The shoulder cover of a toy cockroach, between head and back. It swings with the head 7 times a second, 11.5° each way, with stops at 13.5°. Millimetres: x from the middle, y rearward, z from the ground.

- Swing axis: upright, at y −36.
- Carrier below: two seats at (±12, −41.4), z 26.2, for 1.4 mm screws from below.
- Front legs: leave sideways at y −45 to −33, tops at z 19.7. They move with the thorax.
- Fixed boss on the axis: 16.6 dia, with a 16 wide web running rearward.
- Fixed back shell: front edge at y −27 out to x 12, then y −25.3 at x 22.5.
- Head: cemented on. Skin 0.95 thick, half width 16 at y −72 and 14.6 at y −68.9. A beam, top z 23, and leads pass through to it.
- Must bear lifting the 55 g toy.
- 200,000 a year, glossy black.

A visible, glossy cover that must stay light suits injection-moulded ABS, here with a 0.95 mm wall.

The opening round the boss is about 18 mm across at its top, which leaves 0.7 mm all round. Behind the boss it widens like a wedge, so that the fixed web has room at both ends of the swing. The rear edge stops at y −32: with the front turned 11.5°, its corner still stays more than 1 mm from the back shell.

Two arches let the legs out, and a further opening in front passes the beam and leads. All are open below, or lean 4° where the mould halves shut on each other.

The screw bosses are 2.8 mm across and end at z 26.2. Being short, they put little plastic behind the glossy face. Two tabs reach forward inside the head's skin, with 0.03 mm for cement. The honeycomb on the shoulders is only 0.2 mm deep.

The model, in CadQuery:

```python
"""Thorax."""

import math
import cadquery as cq
from cadquery import Edge, Solid, Vector, Wire

HEAD_WALL = 0.95
DRAFT, SHUT_OFF = 1.5, 4  # of walls; of the edges of windows and steps, beside which the halves of a mould shut on each other
PLAY = 0.2  # running fits, on the diameter
GLUE = 0.03
NECK_Y = -36  # thorax, head and front legs swing about the round boss
TONGUE_R = 8.3
THORAX = [(-68, 15.8, 13, 31.6), (-41.5, 19.6, 15.2, 32.3), (-39.3, 19.9, 15.6, 33.3), (-32, 21, 16.3, 33)]  # y, half width at the knuckle and at the top, top
CHANNEL_W, CHANNEL_DEEP = 5.8, 0.7
THORAX_KNEE, THORAX_FOOT = 24.5, 11.5
COLLAR = [(0, -67.6), (10.5, -67.6, 0.8), (10, -64.3, 0.8), (0, -64.3)]
BADGE = [(0, -64), (4, -64), (2.6, -54, 1), (0, -54)]
BADGE_FACE, BADGE_EYE_Y = [(0, -62.2), (2.5, -62.2, 0.4), (1.7, -56, 0.6), (0, -56)], -60
RAIL = [(13, -64.5), (14.2, -64.5), (16, -42.6), (14.8, -42.6)]  # along each shoulder
COMB_FRAME = [(7.3, -62.9, 0.8), (12.4, -62.9, 1.2), (14.3, -42.7, 1.2), (8.1, -42.7, 0.8)]
CHEEK = [(13.5, -67.2, 1), (18.8, -66.8, 2), (20.2, -59, 3), (18.6, -52.5, 2), (13.5, -52.5, 1)]
CHEEK_TOP = 24.5
COMB_R, COMB_DEEP, COMB_PITCH, COMB_ROWS, COMB_AT = 0.95, 0.2, 2.2, 8, (9, -61)  # honeycomb
HEAD = [(-86.5, 8.6, 21.5), (-84, 11.6, 24.6), (-80, 14.8, 29.4), (-76, 16.2, 32), (-72, 16, 32.6), (-68.9, 14.6, 31.4)]  # y, half width, top
HEAD_WAIST = 17
FRONT_THIGH = [(-5, -38.6, 19.7, 6.3, 2), (22, -39, 19.7, 5.9, 2)]  # runs on under the thorax, as a bridge to the other leg
PILOT_D = 1.1
BOSS_D = 2.8
THORAX_POSTS = [(12, -41.4), (-12, -41.4)]
TOWER_TOP = 26.2
CHIN_TAB = (-72.5, 16.5)  # front end and top of the thorax's two tabs, which are cemented into the head


def slope(angle):
    return math.tan(math.radians(angle))


def whole(half):
    """The symmetric outline of a left half."""
    return [*half, *[(-p[0], *p[1:]) for p in reversed(half) if p[0]]]


def sides(outline):
    """An outline on the left and its mirror image."""
    return [outline, [(-p[0], *p[1:]) for p in reversed(outline)]]


def inset(outline, by):
    """An anticlockwise outline, drawn in by so much. Points in line with their neighbours drop out."""
    result = []
    for before, point, after in zip([outline[-1], *outline], outline, [*outline[1:], outline[0]]):
        here = Vector(*point[:2])
        a, b = (here - Vector(*before[:2])).normalized(), (Vector(*after[:2]) - here).normalized()
        turn = a.cross(b).z / (1 + a.dot(b))
        if abs(turn) > 1e-6:
            moved = here + Vector(-a.y - b.y, a.x + b.x) * (by / (1 + a.dot(b)))
            size = point[2] if len(point) > 2 else 0
            result.append((moved.x, moved.y, size and max(size - by * turn, 0.15)))
    return result


def ring(corners, sizes):
    """A closed wire through corners in space, each blended over its size."""
    ends = []
    for before, here, after, size in zip([corners[-1], *corners], corners, [*corners[1:], corners[0]], sizes):
        ends.append([here + (to - here).normalized() * min(size, 0.47 * (to - here).Length) for to in (before, after)])
    edges = []
    for (enter, leave), here, size, (following, _) in zip(ends, corners, sizes, [*ends[1:], ends[0]]):
        edges += [Edge.makeBezier([enter, here, leave])] if size else []
        edges.append(Edge.makeLine(leave, following))
    return Wire.assembleEdges(edges)


def level(outline, z, by=0.0):
    """The outline as a wire at height z."""
    points = inset(outline, by)
    return ring([Vector(x, y, z) for x, y, _ in points], [p[2] for p in points])


def tower(outline, z, z0, z1, draft=DRAFT, by=0.0):
    """A drafted prism from z0 to z1 that has the outline at height z; it narrows upward if the draft is positive."""
    return Solid.makeLoft([level(outline, end, by + (end - z) * slope(draft)) for end in (z0, z1)], True)


def box(x0, x1, y0, y1, size=0):
    return [(x0, y0, size), (x1, y0, size), (x1, y1, size), (x0, y1, size)]


def post(x, y, z0, z1, d, draft=1.0):
    """A round post or core pin, d across at z1, that widens toward z0."""
    height = abs(z1 - z0)
    base, way = Vector(x, y, z0), Vector(0, 0, 1 if z1 > z0 else -1)
    if not draft:
        return Solid.makeCylinder(d / 2, height, base, way)
    return Solid.makeCone(d / 2 + height * slope(draft), d / 2, height, base, way)


def between(rows, at):
    """The row at a place, on the straight line through the two nearest rows."""
    a, b = next(((a, b) for a, b in zip(rows, rows[1:]) if at <= b[0]), rows[-2:])
    return [p + (q - p) * (at - a[0]) / (b[0] - a[0]) for p, q in zip(a, b)]


def group(shapes):
    """Several solids on one stack."""
    return cq.Workplane().add(list(shapes))


def thorax_top(y):
    return between(THORAX, y)[3]


def thorax_body(wall=0.0, foot=8):
    sections = []
    for k, (y, half, flat, top) in enumerate(THORAX):
        lean = (k == 0) - (k == len(THORAX) - 1)
        low, bed = half + (THORAX_KNEE - foot) * slope(DRAFT), top - CHANNEL_DEEP - 0.1 * wall
        outline = inset(whole([(low, foot), (half, THORAX_KNEE, 2), (flat, top, 1.3), (CHANNEL_W + 1.2, top, 0.3), (CHANNEL_W, bed, 0.3)]), wall * (1.1 if k > 1 else 1))
        outline = [(x, z if z > foot + 2 else foot, size) for x, z, size in outline]
        corners = [Vector(x, y + (1.1 * lean or 0.3) * wall + lean * (z - THORAX_KNEE) * slope(2), z) for x, z, _ in outline]
        sections.append(ring(corners, [p[2] for p in outline]))
    cheeks = [[level(cheek, foot + 0.2, wall - 0.3), level(cheek, CHEEK_TOP - 3 - wall / 3, wall), level(cheek, CHEEK_TOP - wall, wall / 2 + 1.7)] for cheek in sides(CHEEK)]
    body, *others = [Solid.makeLoft(wires, True) for wires in (sections, *cheeks)]
    return body.fuse(*others)


def thorax_plates(wall=0.0):
    """Collar and badge; with a wall, the rooms under them."""
    return [tower(whole(COLLAR), 32.1, 30.6 - 2 * wall, 32.1 - 1.1 * wall, 4, wall), tower(whole(BADGE), 31.9, 30.8 - 2 * wall, 31.9 - 1.1 * wall, 25, 0.7 * wall)]


def thorax_underside():
    """All below the rim and in its arches."""
    _, root_y, root_top, root_w, _ = FRONT_THIGH[1]
    below = cq.Workplane(origin=(0, -50, THORAX_FOOT)).rect(120, 80).extrude(-40)
    behind_head = (
        cq.Workplane("XZ")
        .polyline([(-12, 0), (12, 0), (12, 23.5), (6, 29), (-6, 29), (-12, 23.5)])
        .close()
        .extrude(80, both=True)
        .intersect(tower(box(-11, 11, -70, -64), 20, 8, 30, SHUT_OFF))
    )
    return group([
        below.val(),
        post(0, NECK_Y, 25, 34, 2 * TONGUE_R + 1.3, SHUT_OFF), tower([(-8.6, NECK_Y), (8.6, NECK_Y), (10.4, -28), (-10.4, -28)], 33, 5, 34.5, SHUT_OFF),  # round the boss
        tower(box(-30, 30, root_y - root_w - 1.3, root_y + root_w + 2.5), root_top, 5, root_top + PLAY, SHUT_OFF),  # for the front legs
        tower(box(-15.5, 15.5, -35, -25), 27, 5, 27, SHUT_OFF),  # before the back shell
        behind_head.val(),  # for the beam and the lamp leads
    ])


def chin_tabs():
    """Two pieces of a shell that fits inside the head."""
    front, top = CHIN_TAB
    shell = skull(HEAD_WALL + GLUE).cut(skull(2 * HEAD_WALL + GLUE, 1))
    return [shell.intersect(tower(outline, top, THORAX_FOOT, top, 1)) for outline in sides(box(11.3, 17, front, HEAD[-1][0] + 1.2))]


def make_thorax():
    deck = cq.Plane(origin=(0, 0, between(THORAX[:2], 0)[3]), xDir=(1, 0, 0), normal=(0, THORAX[0][3] - THORAX[1][3], THORAX[1][0] - THORAX[0][0]))
    on_deck = cq.Location(deck)
    rails = [tower(outline, -0.9, -4, -0.9, 4).moved(on_deck) for outline in sides(RAIL)]
    frames = [
        tower(outline, 0, -0.5, 2 * COMB_DEEP, 10).cut(tower(outline, COMB_DEEP, COMB_DEEP, 1, -10, 0.5)).moved(on_deck)
        for outline in sides(COMB_FRAME)
    ]
    comb = (
        cq.Workplane(deck)
        .workplane(offset=COMB_DEEP)
        .pushPoints([(s * (COMB_AT[0] + 0.9 * COMB_PITCH * column + 0.13 * row), COMB_AT[1] + COMB_PITCH * (row + column / 2)) for s in (1, -1) for row in range(COMB_ROWS) for column in (0, 1)])
        .polygon(6, 2 * COMB_R)
        .extrude(-COMB_DEEP)
    )
    thorax = (
        cq.Workplane(obj=thorax_body())
        .union(group(thorax_plates()))
        .union(tower(whole(BADGE_FACE), 32.2, 31.5, 32.2, 15))
        .union(group(rails))
        .union(group(frames))
        .cut(group([thorax_body(HEAD_WALL, 6), *thorax_plates(HEAD_WALL)]))
        .cut(comb)
        .cut(post(0, BADGE_EYE_Y, 32.5, 31.8, 2.8, 10))
        .union(post(0, BADGE_EYE_Y, 31.7, 32.2, 0.9, 30))
        .cut(thorax_underside())
    )
    for x, y in THORAX_POSTS:
        thorax = thorax.union(post(x, y, thorax_top(y) - 0.45, TOWER_TOP, BOSS_D, 0.6))
        thorax = thorax.cut(post(x, y, TOWER_TOP, thorax_top(y) - HEAD_WALL - 0.1, PILOT_D, 0))
    return thorax.union(group(chin_tabs()))


def skull(wall, foot=2):
    """The dome of the head as a room, open at the back."""
    sections = []
    for y, half, top in [*HEAD[:-1], between(HEAD, HEAD[-1][0] + wall)]:
        _, ahead_half, ahead_top = between(HEAD, y - 1)
        deep = wall + 0.2 * wall * (y > HEAD[-2][0] - 1)
        half, top = half - deep * math.hypot(1, half - ahead_half), top - deep * math.hypot(1, top - ahead_top)
        y += wall * (y == HEAD[0][0])
        rise, low = top - HEAD_WAIST, half + (HEAD_WAIST - foot) * slope(DRAFT)
        arcs = [
            Edge.makeBezier([
                Vector(s * half, y, HEAD_WAIST),
                Vector(s * (half - 0.6 * rise * slope(DRAFT)), y, HEAD_WAIST + 0.6 * rise),
                Vector(s * 0.6 * half, y, top),
                Vector(0, y, top),
            ])
            for s in (1, -1)
        ]
        legs = Wire.makePolygon([Vector(-half, y, HEAD_WAIST), Vector(-low, y, foot), Vector(low, y, foot), Vector(half, y, HEAD_WAIST)])
        sections.append(Wire.assembleEdges([*arcs, *legs.Edges()]))
    return Solid.makeLoft(sections)


result = make_thorax()
```
